Each side wall of our cargo trailer has a notch through which people reach the load. I need the piece that closes the wall's hollow edge round it; 60 a year.

Take y rearward from the notch's front edge and z up from its bottom. The notch is 440 mm long, 500 deep and open at the top, with lower corners of R100. The wall is two 2 mm skins, 76 apart. Both have holes for 4.8 mm rivets:
- 18 ahead of the front edge, at z 155, 264, 373 and 482
- 18 behind the rear edge at the same heights, and 38 behind it at the lower three
- 18 below the bottom, at y 125, 188, 252 and 315

It carries no calculated load, but it keeps the skins apart, and hands and cargo rub over it in all weathers.

The edge has to be smooth, closed and riveted to both skins. I make it a channel of 2 mm 5052-H32 sheet, laser-cut and folded, with its flanges turned into the wall. Over the flanges it measures 76 mm, so it also spaces the skins.

The front and bottom flanges are 30 deep, which leaves 12 mm beyond the rivets' centres. The rear ones are 50 deep, because the second row lies 38 in.

The two R100 corners are rolled and have no flanges. A 30 mm flange there would have to stretch from a radius of 102 to 130, some 27 percent, and this sheet would tear. The straight flanges stop 1 mm short of each corner; half the sheet's thickness is relief enough for the fold. The corner bands are 75.4 wide, 0.3 clear of each skin. At the reliefs the web is only 68 wide, which leaves eight slits of 4 x 1 mm beside the skins, and the four in the bottom face up into the rain. Reliefs of 4 mm would leave openings of 4 x 4 there, with nothing behind them to hold a filling. Once the skins are riveted on, the slits and the 0.3 mm gaps are filled flush with weatherproof seam sealer, which closes the edge.

The rivet holes are drilled in a jig after forming, so errors of fold and roll don't shift them. The section is symmetrical and fits either wall.

CAD program (FreeCAD, mm):

```python
"""Notch liner. x = 0 is midway between the skins; the notch's front edge lies at y = 410, and its bottom at z = 500."""

import math
import FreeCAD as App
import Part
from FreeCAD import Vector

WALL = 80
SKIN = 2
FLANGE = 30
RIVET_IN = 18
CHANNEL = WALL - 2 * SKIN
TOP = 1000
NOTCH_FRONT, NOTCH_REAR, NOTCH_LOW, NOTCH_R = 410, 850, 500, 100
LINER_FLANGE = 50
RIVET_HOLE = 5.1
LINER_ZS, LINER_YS = [TOP - RIVET_IN - 109 * k for k in range(5)], (NOTCH_REAR + RIVET_IN, NOTCH_REAR + LINER_FLANGE - 12)
SHARED_RIVETS = [(NOTCH_FRONT - RIVET_IN, z) for z in LINER_ZS[1:4]]  # these also hold other parts on the inner skin
LINER_RIVETS = (SHARED_RIVETS + [(y, LINER_ZS[0]) for y in (NOTCH_FRONT - RIVET_IN, LINER_YS[0])] + [(y, z) for y in LINER_YS for z in LINER_ZS[1:4]]
                + [(y, NOTCH_LOW - RIVET_IN) for y in (535, 598, 662, 725)])
X, Y, Z = Vector(1, 0, 0), Vector(0, 1, 0), Vector(0, 0, 1)


def quarter_arc(centre, u, v, r):
    """A quarter circle about centre, from direction u to direction v."""
    return Part.Arc(centre + u * r, centre + (u + v) * (r * math.sqrt(0.5)), centre + v * r).toShape()


def flange(a, b, out, up, height, t):
    """An edge flange from a to b, on the face that it bends toward. Its inside radius is t; height is over all."""
    centre, down = a + up * t, up * -1
    leg = up * (height - 2 * t)
    inner, outer = centre + out * t, centre + out * (2 * t)
    edges = [
        quarter_arc(centre, down, out, 2 * t),
        Part.makeLine(outer, outer + leg),
        Part.makeLine(outer + leg, inner + leg),
        Part.makeLine(inner + leg, inner),
        quarter_arc(centre, out, down, t),
        Part.makeLine(centre + down * t, centre + down * (2 * t)),
    ]
    return Part.Face(Part.Wire(edges)).extrude(b - a)


def wall_channel(a, b, up, start=0, end=0, deep=FLANGE):
    """A channel that fits between the skins. Its web runs from a to b, (y, z) on its outer face; the flanges stop short by start and end."""
    a, b = Vector(0, *a), Vector(0, *b)
    way, web = (b - a).normalize(), CHANNEL / 2 - 2 * SKIN
    outline = Part.makePolygon([a - X * web, a + X * web, b + X * web, b - X * web, a - X * web])
    plate = Part.Face(outline).extrude(up * SKIN)
    return [plate] + [flange(a + way * start + up * SKIN + out * web, b - way * end + up * SKIN + out * web, out, up, deep, SKIN)
                      for out in (X, X * -1)]


def corner_bend(centre, way, width):
    """A quarter bend at the notch's bottom, from direction way down to the bottom."""
    down, r = Z * -1, NOTCH_R + SKIN
    start = centre - X * (width / 2)
    edges = [
        quarter_arc(start, way, down, r),
        Part.makeLine(start + down * r, start + down * NOTCH_R),
        quarter_arc(start, down, way, NOTCH_R),
        Part.makeLine(start + way * NOTCH_R, start + way * r),
    ]
    return Part.Face(Part.Wire(edges)).extrude(X * width)


def make_notch_liner():
    low, relief = NOTCH_LOW + NOTCH_R, SKIN / 2  # narrow slits, which seam sealer fills once the skins are on
    corners = [(NOTCH_FRONT + NOTCH_R, low), (NOTCH_REAR - NOTCH_R, low)]
    pieces = [corner_bend(Vector(0, y, z), way, CHANNEL - 0.6) for (y, z), way in zip(corners, (Y * -1, Y))]
    pieces += wall_channel((NOTCH_FRONT, low), (NOTCH_FRONT, TOP), Y * -1, relief)
    pieces += wall_channel((NOTCH_REAR, low), (NOTCH_REAR, TOP), Y, relief, deep=LINER_FLANGE)
    pieces += wall_channel((corners[0][0], NOTCH_LOW), (corners[1][0], NOTCH_LOW), Z * -1, relief, relief)
    liner = pieces[0].multiFuse(pieces[1:]).removeSplitter()
    holes = [Part.makeCylinder(RIVET_HOLE / 2, WALL, Vector(-WALL / 2, y, z), X) for y, z in LINER_RIVETS]
    return liner.cut(holes)


result = make_notch_liner()
Part.show(result)
```
